Please design the housing that holds the fast input shaft of a robot's elbow reducer and closes its grease room. Heights count outward from the reducer's open face.

The reducer's flange, 79 mm across, lies in a recess of the same diameter that continues 5 mm past that face. Six M4 screws on 71 mm, the first square to the arm's length, pass through your part and the reducer into the arm. An O-ring in the reducer's face seals on a 51.5 mm circle; the grease room inside is 43 mm across.

The shaft runs in an 8 × 19 × 6 bearing whose outer face lies at 14 mm, and which must hold it both ways. Its far end runs in a second bearing in the reducer's output, whose middle lies 29 mm inside the open face. A 10 × 20 × 4 seal keeps grease from the belt. The pulley's teeth, 28 mm across, start at 15.5 mm.

A pillar with an M3 stud for the belt cover stands 33 mm from the axis, toward the arm's end. Grease is renewed in place, through an M6 nipple.

Belt load 120 N at 19 mm, 4,600 rpm, 1,500 a year.

Round, with every fit on one axis: that is a turned part, in 6061-T6, drilled and tapped afterwards.

The bearing bore, its circlip groove and the seal seat all open toward the reducer. They are cut in one chucking together with the 78.98 mm pilot, so the shaft runs true to the recess. The bearing rests against a 1 mm lip on the outside and a circlip on the inside, which hold the shaft in both directions. The seal lies behind them, next to the grease.

The flange is 7 mm thick and flat inside, where the O-ring seals. Only a 26 mm hub rises further, to 15 mm, which leaves 0.5 mm to the pulley's teeth. It keeps 3.5 mm of wall round the bearing. The belt pulls 8 mm outside this bearing's middle, and the second bearing is 40 mm further in, so the seat carries 120 × 48 / 40 = 144 N; over 19 × 6 mm that is about 1.3 MPa, which is little for aluminium.

An M6 thread for the nipple and an M4 outlet lie opposite each other, 20.5 mm from the axis, so both open into the 43 mm grease room. An M3 thread takes the pillar.

The part in FreeCAD (millimetres):

```python
"""Elbow input housing. z = 0 is the bearing's outer face, 14 mm out from the reducer's open face; z points outward, y toward the arm's end."""

import math
import FreeCAD as App
import Part
from FreeCAD import Vector

UP = Vector(0, 0, 1)
FIT = 0.02
CLEARANCE = {2.5: 2.9, 3: 3.4, 4: 4.5, 5: 5.5, 6: 6.6, 8: 9}
FLANGE, BOLTS, SCREW, TEETH = 79, 71, 4, 43
BEARING_OUTSIDE, BEARING_WIDTH = 19, 6
SEAL_OUTSIDE, SEAL_WIDTH = 20, 4
CARTRIDGE = 14
STANDOFF_AT = 33
CIRCLIP_D = 20
CIRCLIP_GROOVE = 1.1
HOUSING_FACE, HOUSING_HUB = -7, 13


def bolt_circle(diameter, count):
    return [(diameter / 2 * math.cos(math.tau * k / count), diameter / 2 * math.sin(math.tau * k / count)) for k in range(count)]


def revolved(section):
    """Feature: a section of (radius, height) revolved about z."""
    points = [Vector(r, 0, z) for r, z in section]
    face = Part.Face(Part.makePolygon(points + points[:1]))
    return face.revolve(Vector(0, 0, 0), UP, 360)


def drilled(x, y, d, depth):
    """A hole's body, from the housing's face down."""
    return Part.makeCylinder(d / 2, depth, Vector(x, y, HOUSING_FACE), -UP)


r, bore, seal, back = (FLANGE - FIT) / 2, BEARING_OUTSIDE / 2, SEAL_OUTSIDE / 2, -BEARING_WIDTH
section = [(r - 0.5, -CARTRIDGE), (r, 0.5 - CARTRIDGE), (r, HOUSING_FACE - 0.5), (r - 0.5, HOUSING_FACE),
           (HOUSING_HUB, HOUSING_FACE), (HOUSING_HUB, 0.5), (HOUSING_HUB - 0.5, 1), (bore - 1, 1), (bore - 1, 0), (bore, 0),
           (bore, back), (CIRCLIP_D / 2, back), (CIRCLIP_D / 2, back - CIRCLIP_GROOVE), (bore, back - CIRCLIP_GROOVE),
           (bore, SEAL_WIDTH - CARTRIDGE), (seal, SEAL_WIDTH - CARTRIDGE), (seal, 0.4 - CARTRIDGE), (seal + 0.4, -CARTRIDGE)]

through, port = CARTRIDGE + HOUSING_FACE + 2, TEETH / 2 - 1
cuts = [drilled(x, y, CLEARANCE[SCREW], through) for x, y in bolt_circle(BOLTS, 6)]  # Screws
cuts += [drilled(-port, 0, 6, through),  # Grease nipple
         drilled(port, 0, 4, through),  # Grease outlet
         drilled(0, STANDOFF_AT, 3, through)]  # Cover standoff

piece = revolved(section).cut(cuts)

result = piece
Part.show(result)
```
